- Rear plug of a sliding air motor: clamps its stack, lets air in and exhaust out.
- Datum: the stack's rear plate, which has a 6 mm air hole. An O-ring 8 x 1.5 seals there.
- Sleeve round the motor: M30 x 1 thread from 1.5 to 13 mm behind the datum. Clamping force up to 5 kN.
- Exhaust arrives along two sides of the stack, more than 11 mm from the axis, and must go on rearward; at least 35 mm² open.
- Air comes at 6.3 bar through a loose tube, 8 mm outside and 29 mm long, sealed by an O-ring 8 x 1.5. Its far end sits in a fixed socket 14.5 mm deep. The gap from this part's rear end to that socket varies from 1.5 to 10 mm as the motor slides freely. A jammed blade drives the motor into its buffers, which give 1.5 mm more each way: 0 to 11.5 mm in all.
- A spring, 18.4 mm outside and 14.4 mm inside, pushes on the rear face and needs centring.
- Oily, damp air. Quantity: 6,000 a year.

The plug moves with the motor and carries no rubbing seal land of its own, so 6061 aluminium, turned from bar, is enough.

A nose 18 mm across and 4 mm long presses on the plate. Round it lies an open ring where the exhaust gathers before it leaves through six 3 mm holes, 42 mm² in all. The same holes take a pin spanner. They sit 11.2 mm from the axis, just outside the spring.

The M30 x 1 thread is 9 mm long and ends flush with the sleeve. Behind it a 14 mm boss centres the spring and gives the tube's socket its length. The socket is 14.5 mm deep: while the motor slides freely, the tube has at least 1.5 mm to spare and at least 4.5 mm stays in, past the O-ring. The buffers ask more. At a gap of 11.5 mm as little as 3 mm stays in, only 2.5 mm of it at full diameter because the tube's end is chamfered. Behind a 1.5 mm lip the O-ring's groove would reach 3.65 mm deep, and the seal could leak or be nipped. The lip at the socket's mouth is therefore 0.8 mm, so that the groove ends at 2.95 mm; the fixed socket's designer is asked for the same lip. The lip alone isn't enough: the groove still ends 0.45 mm beyond the tube's full diameter, and with the gap closed the tube has nothing to spare and can take the motor's blow. So the buffers' designer is asked to make both 0.5 mm longer, and the gap then runs only from 0.5 to 11 mm: the tube has 0.5 mm to spare, and 3 mm of its full diameter stays in, just past the groove. The air also holds the O-ring against the lip, away from the tube's chamfer. The motor keeps 7.5 mm of free slide, of which running takes about 4 mm. The front O-ring lies in a recess 1.2 mm deep.

The part in CadQuery (millimetres):

```python
"""Adaptor."""

import cadquery as cq

EDGE, LEAD = 0.3, 0.7  # chamfers: a broken edge, the start of a thread
GLAND_D = 10.6
GLAND_W = 2.15
LINER_THREAD = 30
AIR_D = 6
FACE_GLAND_D = 11
FACE_GLAND_DEPTH = 1.2
ADAPTOR_NOSE, ADAPTOR_T, ADAPTOR_BOSS = 4, 9, 4.5
OUTLET_D, OUTLET_R, OUTLETS = 3, 11.2, 6
BOSS_D = 14
TUBE_BORE = 8.1
TUBE_SOCKET = 14.5
TUBE_LIP = 0.8  # short, so that the O-ring still holds the tube at the widest gap

# nose, threaded flange and boss
adaptor = (
    cq.Workplane("YZ")
    .circle(18 / 2)
    .extrude(ADAPTOR_NOSE)
    .faces("<X")
    .edges()
    .chamfer(EDGE)
    .faces(">X")
    .workplane()
    .circle(LINER_THREAD / 2)
    .extrude(ADAPTOR_T)
    .edges(cq.selectors.RadiusNthSelector(-1))
    .chamfer(LEAD)
    .faces(">X")
    .workplane()
    .circle(BOSS_D / 2)
    .extrude(ADAPTOR_BOSS)
)

# air way with its face gland, then the tube socket with its gland
adaptor = (
    adaptor.faces("<X")
    .workplane()
    .cboreHole(AIR_D, FACE_GLAND_D, FACE_GLAND_DEPTH)
    .faces(">X")
    .workplane()
    .hole(TUBE_BORE, TUBE_SOCKET)
    .faces(">X")
    .workplane(offset=-TUBE_LIP)
    .circle(GLAND_D / 2)
    .cutBlind(-GLAND_W)
    .faces(">X")
    .edges()
    .chamfer(EDGE)
)

# exhaust; they also take the pin spanner
adaptor = (
    adaptor.faces(">X")
    .workplane()
    .polarArray(OUTLET_R, 0, 360, OUTLETS)
    .hole(OUTLET_D)
)

result = adaptor
```
